Design the cross bar of a tractor's front bumper. It carries a glued rubber strip, 540 mm long and 36 mm high, on its front, and its ends are closed by plugs with 3 mm flanges inside that length. Two parallel sprung rods, 359 mm apart and centred on the bar, slide straight back by up to 40 mm, and either may go in alone without jamming. Each rod ends in a round head, 25 mm in diameter and 28 mm long, with an upright 6 mm spring pin, driven in through the bar, 18 mm ahead of its rear face; that face must stay 3 mm behind the bar. Somebody may step on the bar's end with 800 N. It is used indoors, and 150 are made a year.

With one rod in by 40 mm and the other out, the distance between the pins grows from 359 to 361.2 mm. A bar with two round holes would jam. The left pin therefore has a round 6.8 mm hole as a pivot, and the right one a slot, equally wide, that lets it move 3.5 mm outward. A 6 mm spring pin to ISO 8752 is 6.4 to 6.7 mm wide before it is driven in, so that a 6.5 mm hole would be up to 0.2 mm too tight.

The heads sit inside the bar, which calls for a hollow section: 30 mm square tube with 2 mm walls leaves 26 mm for the 25 mm heads. Windows of 35.6 by 25.6 mm in the rear wall admit them and leave about 5 mm on each side for the swing. They don't cut the top and bottom walls, which hold the pins.

A step of 800 N acts 90 mm outside the rod. At the section weakened by window and pin holes this gives about 55 MPa, low for S235. The tube is sawn to 534 mm, so that the plugs bring it to 540, then milled and drilled.

The model, in CadQuery:

```python
"""Bumper tube. It turns on the left rod's pin, and the right rod's runs in a slot, so that either end gives alone."""

import cadquery as cq

SLIP = 0.2  # the windows are three times this higher than the heads
WIDTH = 390
BAND_T = 3
BUMPER_W = 540
BUMPER_TUBE = 30
BUMPER_WALL = 2
BUMPER_R = 3
PLUG_T = 3
BRACKET_T = 25
ROD_X = WIDTH / 2 - BAND_T - BRACKET_T / 2
ROD_HEAD_D = 25
ROD_PIN_D = 6
ROD_WINDOW, ROD_SLOT = 10, (-0.5, 3.5)  # the room that heads and right pin need when one end of the bar is pushed right in
ROD_PIN_HOLE = ROD_PIN_D + 0.8  # it also passes the spring pin before this is driven in


def pair(x, *rest):
    return [(-x, *rest), (x, *rest)]


tube = (
    cq.Workplane("YZ")
    .rect(BUMPER_TUBE, BUMPER_TUBE)
    .extrude(BUMPER_W / 2 - PLUG_T, both=True)
    .edges("|X")
    .fillet(BUMPER_R)
    .faces("|X")
    .shell(-BUMPER_WALL)
)

window_h = ROD_HEAD_D + 3 * SLIP
windows = (
    cq.Workplane("XZ")
    .pushPoints(pair(ROD_X, 0))
    .slot2D(ROD_WINDOW + window_h, window_h)
    .extrude(-BUMPER_TUBE)
)

pin_holes = (
    cq.Workplane("XY")
    .moveTo(-ROD_X, 0)
    .circle(ROD_PIN_HOLE / 2)
    .moveTo(ROD_X + sum(ROD_SLOT) / 2, 0)
    .slot2D(ROD_SLOT[1] - ROD_SLOT[0] + ROD_PIN_HOLE, ROD_PIN_HOLE)
    .extrude(BUMPER_TUBE, both=True)
)

result = tube.cut(windows).cut(pin_holes)
```
